An indoor robot of 40 kg, loaded, has a sprung arm for each driven wheel. This part keeps the arm's coil spring in line, holds the two rubber rings that end the arm's travel, and ties two chassis plates together. Heights are from the lower plate's top face, on the part's axis.

- Plates: lower at 0, upper from 98 mm; both 5 mm steel with a 4.5 mm hole on the axis.
- Arm: pivots 114 mm ahead, at height 9; swings 7.5 degrees up and 11 down. Its tail lies at 28 to 41 and has a slot 9 mm wide round the axis.
- Spring: 16.4 mm inside, between tail and upper plate, 42 N.
- Lower ring: bore 7.6, 18 x 5 mm, on the lower plate.
- Upper ring: bore 7.6, 14 x 4 mm, underside at 56.5, pushed up by the tail with 130 N, three times that in knocks.
- Dry indoor air; 2,000 a year.

The slot and the spring ask for two diameters. The lower stem is 8 mm: it runs in the 9 mm slot with 0.5 mm a side, and both rings grip it by their 7.6 mm bores. Above it the post is 14 mm, which leaves the spring 1.2 mm all round.

The step between them lies at 60.5 mm and backs the upper ring. Its face is 104 mm², so a knock of 390 N presses with under 4 MPa. The whole post is 98 mm long and doubles as a spacer between the plates, with an M4 thread 11 mm deep in each end.

It is a plain turned part. The thin end is tapped first and then runs on a centre while the stem is turned, because 60 mm of 8 mm bar would bend away from the tool. Stainless 303 cuts freely and needs no plating on the diameter that the rings grip.

CAD program (OpenSCAD, mm):

```openscad
// Guide post.

$fn = 96;

WALL = 3;
SKIRT_BOTTOM = 35;
PAN_T = 5;
PAN_Z = SKIRT_BOTTOM + WALL;
DECK_Z = 141;
PAN_TOP = PAN_Z + PAN_T;
POST_D = 14;
PITCH = 0.7;  // M4
eps = 0.01;

// A blind thread from z = 0 down, with the drilled hole three pitches deeper.
module tapped(d, depth) {
    core = (d - PITCH) / 2;
    end = -depth - 3 * PITCH;
    rotate_extrude()
        polygon([
            [0, eps], [0, end - 0.6 * core], [core, end],
            [core, -depth], [d / 2, -depth], [d / 2, eps]
        ]);
}

EDGE = 0.5;
GUIDE_THREAD = [4, 11];
BUMP_Z = 99.5;
BUMP_T = 4;
GUIDE_L = DECK_Z - PAN_TOP;
GUIDE_D = 8;
GUIDE_STEP = BUMP_Z + BUMP_T - PAN_TOP;
GUIDE_PROFILE = [
    [GUIDE_D / 2 - EDGE, 0],
    [GUIDE_D / 2, EDGE],
    [GUIDE_D / 2, GUIDE_STEP],
    [POST_D / 2, GUIDE_STEP],
    [POST_D / 2, GUIDE_L - EDGE],
    [POST_D / 2 - EDGE, GUIDE_L]
];

module guide() {
    difference() {
        rotate_extrude()
            polygon(concat([[0, 0]], GUIDE_PROFILE, [[0, GUIDE_L]]));
        translate([0, 0, GUIDE_L])
            tapped(GUIDE_THREAD[0], GUIDE_THREAD[1]);
        mirror([0, 0, 1])
            tapped(GUIDE_THREAD[0], GUIDE_THREAD[1]);
    }
}

guide();
```
